The rear end of a mower's belt cover reaches past the plate that carries it. One post has to hold it there, standing inside the belt's loop.

- It stands upright on a 1.5 mm steel sheet, and the cover's inner face lies 40.5 mm above that sheet.
- The cover is 1.5 mm thick and held by an M6 × 12 screw, often undone.
- A turning pulley, 100 mm in diameter, has its axis 69 mm from the post's. Keep 10 mm clear.
- Load: 200 N sideways at the top, from brush or a hand.
- Wet clippings collect round it.
- 300 a year, one for each machine.

A plain turned post on a foot plate is the simplest answer: S235 bar, 14 mm in diameter and 36.5 long, welded upright on an S235 plate 50 mm square and 4 mm thick. The plate is welded on the sheet all round and coated with it.

The diameter gives room for an M6 thread with 4 mm of wall. Pushed sideways, the post sees 200 N × 36.5 mm = 7.3 N m at its foot, or 27 MPa. The sheet, 4 mm lower, sees 200 N × 40.5 mm = 8.1 N m. It is too thin to carry the post without the plate: round a 14 mm foot it would see about 3 × 8100 / (π × 7 × 1.5²) = 490 MPa, and mild steel sheet yields near 200. Round the plate it sees about 3 × 8100 / (π × 25 × 1.5²) = 138 MPa, and the plate sees 62 MPa at the post's foot, or at most twice that with the post so near its edge. The plate's edge toward the pulley is square to the line between the two axes and lies 9 mm from the post's, which keeps it 10 mm clear. The whole sheet cannot be thicker: the belt tensioner's arm passes 0.5 mm in front of it, and the roller's frame 0.5 mm behind. The plate lies 28 mm outside that arm's reach, and its top 3 mm below the belt's edge. The post's surface stays 12 mm from the pulley.

The thread is cut into the post, so the screw can be undone often without a loose nut inside the cover. The hole is 20 deep with 15 of thread, and the screw uses 10.5 of it.

CAD program (CadQuery, mm):

```python
"""Back post."""

import cadquery as cq

COVER_T = 1.5
HEAD_Y = -15
HOOD_W = 786
SIDE_T = 4
HEAD_HALF = HOOD_W / 2 + SIDE_T
RIB_T = 6
BELT_GUARD_Y = 431.5

GUARD_STANDOFF_L = BELT_GUARD_Y - COVER_T - HEAD_Y - HEAD_HALF
BACK_POST_L = GUARD_STANDOFF_L - RIB_T - COVER_T  # with its foot plate
FOOT_W, FOOT_T = 50, 4  # spreads the post's load over the thin sheet
FOOT_EDGE, PULLEY_WAY = 9, -11.6  # from the post's axis to the edge that faces the pulley; degrees from x to the pulley's axis

post = (
    cq.Workplane("XY", origin=(0, 0, FOOT_T))
    .circle(14 / 2)
    .extrude(BACK_POST_L - FOOT_T)
    .faces(">Z")
    .workplane()
    .hole(6, 20)
    .faces("<Z or >Z")
    .edges()
    .chamfer(0.5)
)
foot = (
    cq.Workplane("XY")
    .box(FOOT_W, FOOT_W, FOOT_T, centered=(True, True, False))
    .translate((FOOT_EDGE - FOOT_W / 2, 0, 0))
    .rotate((0, 0, 0), (0, 0, 1), PULLEY_WAY)
)

result = post.union(foot)
```
